On top of a small robot, a turning camera head stands on a plate held above the sensor deck by four equal posts. Design the post.

- Post centres: x ±17, y ±17 mm from the turning axis.
- The deck is 1.5 mm sheet and the upper plate 2 mm. Both are fixed to the post by M3 x 8 screws from outside.
- A servo hangs from the plate between the posts. It reaches 33.5 mm down and must not touch the deck. Its sides are at x ±12.35 mm.
- A lidar ahead of the tower looks past the posts, so each should hide little.
- The head should stand as low as it can.
- If someone holds the head, the servo stalls at 2.9 N m about the axis.
- 6,000 posts a year.

The servo sets the length: 33.5 mm plus 1.5 mm of air makes 35 mm.

For the lidar the post should be thin, but it needs metal round an M3 thread. A diameter of 5.5 mm leaves 1.25 mm all round, and 1.9 mm of air to the servo's side.

The stalled servo is the worst load. The posts stand 24 mm from the axis, so each takes 2,900 / (4 x 24) = 30 N sideways. Held at both ends, it bends with 30 x 35 / 2 = 530 N mm. Where the thread hollows it out, that gives about 35 MPa, small for 6061-T6.

The screws enter 6 to 6.5 mm, and the threads are 8 mm deep at both ends, so no screw bottoms before it clamps. The post is sawn from bright bar, faced and tapped. Both ends are alike, with a 0.2 mm chamfer, so it can go in either way up.

The model, in CadQuery:

```python
"""Tower post."""

import cadquery as cq

TOWER_POST = 35
TOWER_POST_D = 5.5

POST_TAP = 8


def post(diameter, length, bevel=0.2):
    """Round post, tapped M3 from both ends, or right through if it is short."""
    return (
        cq.Workplane("XY")
        .circle(diameter / 2)
        .extrude(length)
        .edges("%CIRCLE")
        .chamfer(bevel)
        .faces("<Z")
        .workplane()
        .hole(3, POST_TAP)
        .faces(">Z")
        .workplane()
        .hole(3, POST_TAP)
    )


result = post(TOWER_POST_D, TOWER_POST)
```
